A robot gripper's finger joins a sliding metal carriage to an exchangeable jaw.

Datum: x outward from the carriage's face, y from the grip's middle when shut, z from the gripper's axis.
- Carriage: M3 threads at (y, z) = (6.5, 14.5), (6.5, 29.5) and (21.5, 29.5); 4 mm dowels, 4 mm proud, at (6.5, 22) and (23.5, 22).
- Jaw: reaches from x 9 to the tip at x 91. Its back lies at y 18 from x 20 to 62, and slopes inward below x 20. Two M3 threads open in it at x 25, z ±8.
- A pinion ends flush with the carriage's face, 10.4 mm in radius.
- The other finger's rack slides past at x −6 to 0, z −8 to −16. Cover its outer side, but stay clear of that finger's rail, which lies at z −17.5 to −26.5 and reaches up to x −9.5.
- Load: 60 N at the tip, opening the grip.
- It should be easy to see on camera.
- 200 a year.

At the carriage, 60 N x 91 mm makes 5.5 N m. It levers the finger about its outer edge and pulls the two inner screws with about 140 N each. Washers spread that to 5 MPa on a 6 mm foot, so PA12 will do. The two dowels fix the position; their holes are drilled after printing.

The root is 9 mm thick. Beyond it the finger is a 10 mm back plate behind the jaw, narrowing from 52 mm wide at the carriage to 42 mm at its end. A pocket lightens it there. The weakest section has a modulus of about 380 mm³ and sees 60 x 59 = 3.5 N m, or 9 MPa.

The underside is relieved by 0.6 mm over the pinion and the other rack, and a skirt beyond z −17 covers that rack's side. Jaw screws sit in long open slots, so a key reaches them from behind. It is printed on edge, in orange, which stands out in the picture.

CAD program (FreeCAD, mm):

```python
"""Finger. Here x counts from the wrist's yaw axis, so the carriage's face lies at x 109; y and z are the brief's."""

import FreeCAD as App
import Part
from FreeCAD import Vector

TIP_X = 200                                 # wrist yaw axis to the fingertips
CLEAR = {2.2: 2.6, 3: 3.4, 4: 4.5, 5: 5.5}  # clearance holes
HEAD_BORE = {2.2: 4.8, 3: 6.2, 4: 8, 5: 10}
WASHER_D = {3: 7, 4: 9}
NYLON_PLAY = 0.05                           # round a dowel in a hole that is drilled in a print
SHORT_DRUM = 45
GRIP_BACK = 37
GRIP_FACE = GRIP_BACK + SHORT_DRUM
FLANGE_T = 6
BEAM_X = GRIP_FACE + FLANGE_T
BEAM_T = 5
RAIL_X = BEAM_X + BEAM_T
RAIL_Z = 22
BLOCK_H = 10
CARRIAGE_X = RAIL_X + BLOCK_H
CARRIAGE_T = 6
MODULE = 1.25
TEETH = 14
SHIFT = 0.3
PITCH_R = MODULE * TEETH / 2
DATUM_R = PITCH_R + SHIFT * MODULE
RACK_BACK = 16
FINGER_X, FINGER_END, FINGER_T, FINGER_BACK = CARRIAGE_X + CARRIAGE_T, 171, 28, 18
FINGER_HALF = [(FINGER_X, 26), (FINGER_END, 21), (TIP_X, 9)]
FINGER_ROOT, FINGER_GRIP, FINGER_FOOT, JAW_SCREW = 9, 6, 33.5, (134, 8)
FINGER_SCREWS_AT, FINGER_DOWELS_AT, FINGER_DOWEL = [(6.5, 14.5), (6.5, 29.5), (21.5, 29.5)], [(6.5, 22), (23.5, 22)], (4, 10)
PAD_T = 2
X = Vector(1, 0, 0)
Y = Vector(0, 1, 0)


def block(x0, x1, y0, y1, z0, z1):
    return Part.makeBox(abs(x1 - x0), abs(y1 - y0), abs(z1 - z0), Vector(min(x0, x1), min(y0, y1), min(z0, z1)))


def holes(places, out, d, depth):
    """Cylinders sunk into a face; out points out of it."""
    return [Part.makeCylinder(d / 2, depth, p - out * depth, out) for p in places]


def drilled_holes(places, d, depth, lead=0.3):
    """Blind holes along x that end in the drill's point."""
    r = d / 2
    profile = [(0, 0), (0, r + lead), (lead, r), (depth, r), (depth + 0.3 * d, 0)]
    return [prism_face([p + Vector(x, y, 0) for x, y in profile]).revolve(p, X, 360) for p in places]


def bored_holes(places, out, size, grip, above, washer=False):
    """Clearance holes under screw heads or their washers, counterbored above them."""
    bore = WASHER_D[size] + 0.6 if washer else HEAD_BORE[size]
    return holes(places, out, CLEAR[size], grip) + holes([p + out * above for p in places], out, bore, above)


def prism_face(points):
    """The face inside a closed polygon."""
    return Part.Face(Part.makePolygon([*points, points[0]]))


def slot(x0, x1, z, d, y0, y1):
    """A slot along x between two centres, sunk from y1 down to y0."""
    r = d / 2
    a, b = Vector(x0, y1, z - r), Vector(x1, y1, z - r)
    c, e = Vector(x1, y1, z + r), Vector(x0, y1, z + r)
    wire = Part.Wire([
        Part.LineSegment(a, b).toShape(),
        Part.Arc(b, Vector(x1 + r, y1, z), c).toShape(),
        Part.LineSegment(c, e).toShape(),
        Part.Arc(e, Vector(x0 - r, y1, z), a).toShape(),
    ])
    return Part.Face(wire).extrude(Vector(0, y0 - y1, 0))


FINGER_SCREWS = [Vector(FINGER_X + FINGER_GRIP, y, z) for y, z in FINGER_SCREWS_AT]
FINGER_DOWELS = [Vector(FINGER_X, y, z) for y, z in FINGER_DOWELS_AT]
JAW_SCREWS = [Vector(JAW_SCREW[0], FINGER_BACK + 4.5, k * JAW_SCREW[1]) for k in (-1, 1)]


def finger_taper():
    points = [(x, -z) for x, z in FINGER_HALF] + FINGER_HALF[::-1]
    return prism_face([Vector(x, 0, z) for x, z in points]).extrude(Y * 40)


def finger_seam(gap):
    """The line between a finger and its jaw, in x and y."""
    root = FINGER_X + FINGER_ROOT
    return [(root + gap, PAD_T), (root + gap, 10), (root + 4 + gap, 15), (root + 11 + gap, FINGER_BACK), (FINGER_END + gap, FINGER_BACK)]


def make_finger():
    points = [(FINGER_X, PAD_T), *finger_seam(0), (FINGER_END, FINGER_T - 5), (FINGER_END - 12, FINGER_T), (FINGER_X, FINGER_T)]
    p = prism_face([Vector(x, y, -30) for x, y in points]).extrude(Vector(0, 0, 60))
    p = p.common(finger_taper()).removeSplitter()
    p = p.makeChamfer(2, [e for e in p.Edges if e.CenterOfMass.y > FINGER_T - 3 and abs(e.CenterOfMass.z) > 10])
    p = p.cut(block(FINGER_X, FINGER_X + 0.6, 0, FINGER_T, -30, DATUM_R + 2))    # clears the pinion and the other rack
    p = p.fuse(block(CARRIAGE_X - 2, FINGER_X + 2, PAD_T, FINGER_T - 2, 0.5 - FINGER_HALF[0][1], -RACK_BACK - 1)).removeSplitter()  # skirt over the other rack
    p = p.fuse(block(FINGER_X, FINGER_X + FINGER_GRIP, PAD_T, FINGER_T - 2, RAIL_Z, FINGER_FOOT)).removeSplitter()  # foot for the two outer screws
    cutters = drilled_holes(FINGER_DOWELS, FINGER_DOWEL[0] + NYLON_PLAY, FINGER_DOWEL[1] - CARRIAGE_T + 0.5)
    cutters += bored_holes(FINGER_SCREWS, X, 3, FINGER_GRIP, 20, washer=True)
    cutters.append(block(FINGER_X + FINGER_GRIP, FINGER_X + FINGER_ROOT, PAD_T, FINGER_SCREWS_AT[0][0], FINGER_SCREWS_AT[0][1] - 3, FINGER_SCREWS_AT[0][1] + 3))
    cutters += holes(JAW_SCREWS, Y, CLEAR[3], 4.5)
    cutters.append(block(JAW_SCREW[0] + 7, FINGER_END - 12, FINGER_BACK, FINGER_T - 3.5, -14, 14))  # a pocket behind the jaw
    for k in (-1, 1):
        cutters.append(slot(JAW_SCREW[0] - 18, JAW_SCREW[0], k * JAW_SCREW[1], HEAD_BORE[3], FINGER_BACK + 4.5, FINGER_T))
    for cutter in cutters:
        p = p.cut(cutter)
    return p.removeSplitter()


result = make_finger()
Part.show(result)
```
